Each side of a micro servo carries a name and rating label.
- It sticks to a flat plastic face 10.9 mm high, with 21.3 mm of flat length between the rounded corners.
- The body is 12.2 mm wide over these two faces and sits in a tray opening of 12.5 mm, labels included.
- Fingers and the tray's edge rub along it during fitting, so corners must not lift.
- It meets damp and the odd drop of water.
- Two per servo, 1,000,000 a year.

The tray decides the thickness. Between body and opening there is (12.5 - 12.2) / 2 = 0.15 mm a side, so a foil of 0.1 mm leaves 0.05 mm.

PET suits that: it is tough when thin and doesn't swell in damp as paper does. Self-adhesive foil is cut from the roll on a steel-rule die, which handles a million a year without any forming.

At 17.4 × 10.4 mm the label stays 0.25 mm inside the face above and below, and about 2 mm short of the rounded corners, so no edge is bent over. Its own corners have a radius of 0.8 mm, because a sharp one would be the first to lift.

The model, in CadQuery:

```python
"""Label."""

import cadquery as cq

LABEL_L, LABEL_H, LABEL_R, LABEL_T = 17.4, 10.4, 0.8, 0.1

result = (
    cq.Workplane("XY")
    .rect(LABEL_L, LABEL_H)
    .extrude(LABEL_T)
    .edges("|Z")
    .fillet(LABEL_R)
)
```
